The wiring bay in a robot's base is closed from below by a flat steel tray, and the joint between them has to keep out hose water and dust. Please design its seal.

Everything is centred on the tray. The base offers a machined ring face, from an opening of about 305 mm to a recess wall of 332 mm. The tray is 330 mm across and 5 mm thick. Eight M4 screws on a 318 mm circle pass through the joint, the first at 22.5° from the front. Tightened, the two faces are to stand 0.8 mm apart. Gear grease may drip onto the joint. The tray comes off for service every few years. We build 1,000 robots a year.

Two flat, stiff faces call for a flat sheet gasket. A moulded ring would need a groove that the base doesn't have. Nitrile rubber stands the grease.

The sheet is 1 mm thick, so the 0.8 mm gap squeezes it by 20 %. The outline follows the tray at 330 mm. The inside is 304 mm, which gives a band 13 mm wide that covers the machined ring to within 1 mm of the recess wall.

The screws pierce the band, so rubber must remain on both sides of them. With 4.5 mm holes on the 318 mm circle, 3.75 mm is left outside and 4.75 mm inside. The holes also hold the gasket in place while the tray is lifted overhead.

A steel-rule die cuts outline and holes in one stroke. It is cheap enough for 1,000 a year.

The part in build123d (millimetres):

```python
"""Tray gasket."""

import math
from collections import namedtuple
from build123d import *

Z = Vector(0, 0, 1)
Bolts = namedtuple("Bolts", "spots way size grip length kind through", defaults=["ISO4762", 0])


def polar(r, angle):
    return r * math.cos(math.radians(angle)), r * math.sin(math.radians(angle))


def ring(z, pcd, count, start=0.0, skip=()):
    return [Vector(*polar(pcd / 2, start + k * 360 / count), z) for k in range(count) if k not in skip]


CLEARANCE = {3: 3.4, 4: 4.5, 5: 5.5, 6: 6.6, 8: 9, 10: 11, 12: 13.5, 16: 18}
GASKET, GASKET_GAP = 1, 0.8  # free and squeezed


def tangent_angle(a, b):
    """The way that an outline looks on the straight from one circle to the next."""
    return math.degrees(math.atan2(b[1] - a[1], b[0] - a[0]) - math.acos((a[2] - b[2]) / math.dist(a[:2], b[:2])))


BASE_R = 166
BASE_WALL = 13
TRAY_D, TRAY_H, TRAY_Z = 330, 5, 9
TRAY_BOLTS = Bolts(ring(TRAY_Z + GASKET_GAP, 318, 8, 22.5), -Z, 4, TRAY_H + GASKET_GAP, 12, "ISO7380")


def hull(circles, z=0.0):
    """The outline round circles that are listed anticlockwise: arcs and tangents. A circle of negative radius presses it in from outside."""
    if len(circles) == 1:
        return Wire.make_circle(circles[0][2], Plane((*circles[0][:2], z)))
    normals = [tangent_angle(a, b) for a, b in zip(circles, [*circles[1:], circles[0]])]

    def on(k, angle):
        x, y, r = circles[k % len(circles)]
        return Vector(x, y, z) + Vector(*polar(r, angle))

    edges = []
    for k, end in enumerate(normals):
        start = normals[k - 1]
        sweep = (end - start) % math.copysign(360, circles[k][2])
        edges += [Edge.make_three_point_arc(on(k, start), on(k, start + sweep / 2), on(k, end)), Edge.make_line(on(k, end), on(k + 1, end))]
    return Wire(edges)


outer = [(0, 0, TRAY_D / 2)]
inner = [(0, 0, BASE_R - BASE_WALL - 1)]
bolts = TRAY_BOLTS

with BuildPart() as sheet:
    with BuildSketch():
        add(Face(hull(outer)))
        add(Face(hull(inner)), mode=Mode.SUBTRACT)
        if bolts:
            with Locations(*[(p.X, p.Y) for p in bolts.spots]):
                Circle(CLEARANCE[bolts.size] / 2, mode=Mode.SUBTRACT)
    extrude(amount=GASKET)

result = sheet.part
```
